In a drone's camera gimbal, this link hangs from the yaw motor and carries the roll motor. Datum: where the gimbal's axes meet; y aft, z up.

- Yaw motor: its face is at z = 83, above the link. Roll motor: its face is at y = 85.5, in front of the link, on the y axis. Each has four M2.5 threads on an 8 mm radius at 45°, and a pilot 7.94 mm across and 1.5 mm high.
- The camera and its yoke sweep a 65 mm radius round the y axis, as far as y = 66.
- Looms come down through the yaw motor; some must enter the roll motor from behind.
- A 5 mm fixed pin at y = −35 reaches down to z = 76. The link must turn 150° each way, then meet it before 160°.
- An M3 screw holds a roll stop against the link at z = 22, just above the roll motor.
- It carries about 0.4 kg, doubled in a landing. 80 a year.

Two motor faces at right angles decide how true the axes run. Milling the whole profile from the side cuts both in one set-up, which a bent strip can't match. The material is 6061-T6.

The link is an L, 3.5 mm thick and 24 mm wide. In a landing, 8 N at 85 mm gives 0.68 N m, or 21 MPa over the 33 mm³ left beside a loom hole. The width also sets the yaw stop: the side meets the pin when sin a = (12 + 2.5)/35, so a = 24.5° and the link turns 155.5° each way.

The bend has an inner radius of 34 mm, which stiffens the corner and stays outside the camera's sweep. Each motor seat has an 8 mm hole for the pilot, which also passes looms, and four 2.9 mm screw holes. A further 8 mm hole at z = 30 takes looms to the rear of the link, from where they turn into the roll motor's bore. A 3.4 mm hole at z = 22 takes the stop's screw.

The model, in FreeCAD:

```python
"""Yaw arm."""

import math
import FreeCAD as App
import Part
from FreeCAD import Vector

FLOOR_Z = 362  # underside of the floor plate
CLEAR = {2: 2.4, 2.5: 2.9, 3: 3.4, 4: 4.5, 5: 5.5}
GIMBAL_AT = (0, -142, 224)
LOOM_PASS = 30
AXIS_MOTOR, YAW_MOTOR = (35, 12, 8), (44, 28, 12)  # diameter, case, rotor
MOTOR_FACE = 8
LINK_HOLE = 8
LINK_W = 24
LINK_T = 3.5
YOKE_BACK = 62
HANGER_LIFT = 25
HANGER_T = 2
DAMPER_H = 10
ROLL_STOP_Z = 22
HANGER_Z = FLOOR_Z - HANGER_LIFT - HANGER_T
CRADLE_Z = HANGER_Z + HANGER_T + DAMPER_H
YAW_FACE = CRADLE_Z - YAW_MOTOR[1] - YAW_MOTOR[2] - GIMBAL_AT[2]
ROLL_FACE = YOKE_BACK + LINK_T + AXIS_MOTOR[1] + AXIS_MOTOR[2]
UP = Vector(0, 0, 1)
DOWN = Vector(0, 0, -1)
LEFT = Vector(0, 1, 0)


def facing(at, way):
    """A place whose z axis points along way."""
    return App.Placement(at, App.Rotation(UP, way))


def rods(d, spots, way, length):
    return [Part.makeCylinder(d / 2, length, at, way) for at in spots]


def circle_of(radius, count, z, start=0):
    return [Vector(radius * math.cos(a), radius * math.sin(a), z) for a in (math.radians(start + 360 * k / count) for k in range(count))]


def face_bolts(place):
    return [place.multVec(at) for at in circle_of(MOTOR_FACE, 4, 0, 45)]


YAW_SEAT, ROLL_SEAT = facing(Vector(0, 0, YAW_FACE), DOWN), facing(Vector(0, ROLL_FACE, 0), LEFT)
YAW_PASS = Vector(0, ROLL_FACE, LOOM_PASS)
ROLL_STOP_AT = Vector(0, ROLL_FACE, ROLL_STOP_Z)


def motor_seat(place):
    """Four screws and the pilot's seat, through a link."""
    way = place.Rotation.multVec(UP)
    return rods(CLEAR[2.5], face_bolts(place), way, LINK_T) + rods(LINK_HOLE, [place.Base], way, LINK_T)


half, bend = LINK_W / 2, 34
bend_y, bend_z = ROLL_FACE - bend, YAW_FACE - LINK_T - bend


def side_point(y, z):
    return Vector(-half, y, z)


def bend_arc(radius):
    """A quarter turn from the top link down to the back link."""
    mid = radius * math.sqrt(0.5)
    return Part.Arc(
        side_point(bend_y, bend_z + radius),
        side_point(bend_y + mid, bend_z + mid),
        side_point(bend_y + radius, bend_z),
    ).toShape()


side = Part.Wire([
    Part.makeLine(side_point(-half, YAW_FACE), side_point(bend_y, YAW_FACE)),
    bend_arc(bend + LINK_T),
    Part.makeLine(side_point(ROLL_FACE + LINK_T, bend_z), side_point(ROLL_FACE + LINK_T, -half)),
    Part.makeLine(side_point(ROLL_FACE + LINK_T, -half), side_point(ROLL_FACE, -half)),
    Part.makeLine(side_point(ROLL_FACE, -half), side_point(ROLL_FACE, bend_z)),
    bend_arc(bend),
    Part.makeLine(side_point(bend_y, YAW_FACE - LINK_T), side_point(-half, YAW_FACE - LINK_T)),
    Part.makeLine(side_point(-half, YAW_FACE - LINK_T), side_point(-half, YAW_FACE)),
])
arm = Part.Face(side).extrude(Vector(LINK_W, 0, 0))

holes = motor_seat(YAW_SEAT)
holes += motor_seat(ROLL_SEAT)
holes += rods(LINK_HOLE, [YAW_PASS], LEFT, LINK_T)
holes += rods(CLEAR[3], [ROLL_STOP_AT], LEFT, LINK_T)
for hole in holes:
    arm = arm.cut(hole)

result = arm
Part.show(result)
```
